By hand, and in gloves, the user locks a drone's unfolded arm with this ring, which draws two hinge faces together. Taking the joint face as zero: the fixed side has a male M50 x 1.5 thread reaching back 11 mm, and the moving side is 48 mm across out to 20.5 mm, where a shoulder steps down to a 45 mm neck that ends in a stop at 45 mm. The ring stays on the moving side and, drawn back, must clear the joint face so that the arm can fold. It must not creep in vibration when drawn back. Rotor lift tries to open the joint with up to 65 N m. Grit and rain reach it. 1,200 a year are needed.

The ring works like a union nut: a thread at one end, a lip at the other that pulls on the 48 mm shoulder. It is turned from aluminium 6061-T6 tube and hard anodised, since the thread is run daily with grit about. The thread is cut 0.15 mm over size to leave room for that coat.

It is 38 mm long: a 7 mm lip and 31 mm from there to the threaded face. Locked, that face stands 10.5 mm behind the joint, which takes seven turns. Drawn back to the stop, it clears the joint by 7 mm. The lip's bore is 45.2 mm, and a groove in it holds an O-ring that drags on the neck and stops creep.

Fourteen flutes, 1.8 mm deep, give gloves a hold on the 58 mm outside. Over the thread's run-out they leave a 2 mm wall. As a thin ring of 26.2 mm mean radius, it sees 65,000 / (π x 26.2² x 2) = 15 MPa.

The part in CadQuery (millimetres):

```python
"""Lock collar. x runs along its axis, from 0 at the threaded face to the lip; locked, the joint face lies at x = 10.5."""

import cadquery as cq

LEAD = 0.5  # chamfer on the outer edge of the threaded face
SLEEVE_D = 45
THREAD_D = 50
COLLAR_D, COLLAR_STEP_D, COLLAR_STEP, COLLAR_L, COLLAR_BORE, COLLAR_LIP, COLLAR_THREAD = 58, 54, 6, 38, 48.4, 7, 12
COLLAR_FLUTES = 14
COLLAR_FLUTE_D = 9
COLLAR_FLUTE_DEPTH = 1.8
RING_GROOVE_D = 48.3
RING_GROOVE_W = 2.7


def spun(profile):
    """A body of revolution from its outline, (radius, place along the axis)."""
    return cq.Workplane("XY").polyline([(a, r) for r, a in profile]).close().revolve(360, (0, 0, 0), (1, 0, 0))


RING_X = COLLAR_L - COLLAR_LIP / 2
LIP_R = SLEEVE_D / 2 + 0.1
COLLAR_OUTSIDE = [(COLLAR_STEP_D / 2 - LEAD, 0), (COLLAR_STEP_D / 2, LEAD), (COLLAR_STEP_D / 2, COLLAR_STEP - 1), (COLLAR_D / 2, COLLAR_STEP + 1), (COLLAR_D / 2, COLLAR_L - 2), (COLLAR_D / 2 - 2, COLLAR_L)]
COLLAR_INSIDE = [(LIP_R, COLLAR_L), (LIP_R, RING_X + RING_GROOVE_W / 2), (RING_GROOVE_D / 2, RING_X + RING_GROOVE_W / 2), (RING_GROOVE_D / 2, RING_X - RING_GROOVE_W / 2),
                 (LIP_R, RING_X - RING_GROOVE_W / 2), (LIP_R, COLLAR_L - COLLAR_LIP), (COLLAR_BORE / 2, COLLAR_L - COLLAR_LIP), (COLLAR_BORE / 2, COLLAR_THREAD + 3),
                 (THREAD_D / 2 + 0.2, COLLAR_THREAD + 3), (THREAD_D / 2 + 0.2, COLLAR_THREAD), (THREAD_D / 2, COLLAR_THREAD), (THREAD_D / 2, 0)]
COLLAR_FLUTE_R = COLLAR_D / 2 - COLLAR_FLUTE_DEPTH + COLLAR_FLUTE_D / 2

flutes = (
    cq.Workplane("YZ")
    .polarArray(COLLAR_FLUTE_R, 0, 360, COLLAR_FLUTES)
    .circle(COLLAR_FLUTE_D / 2)
    .extrude(COLLAR_L)
)
collar = spun(COLLAR_OUTSIDE + COLLAR_INSIDE).cut(flutes)

result = collar
```
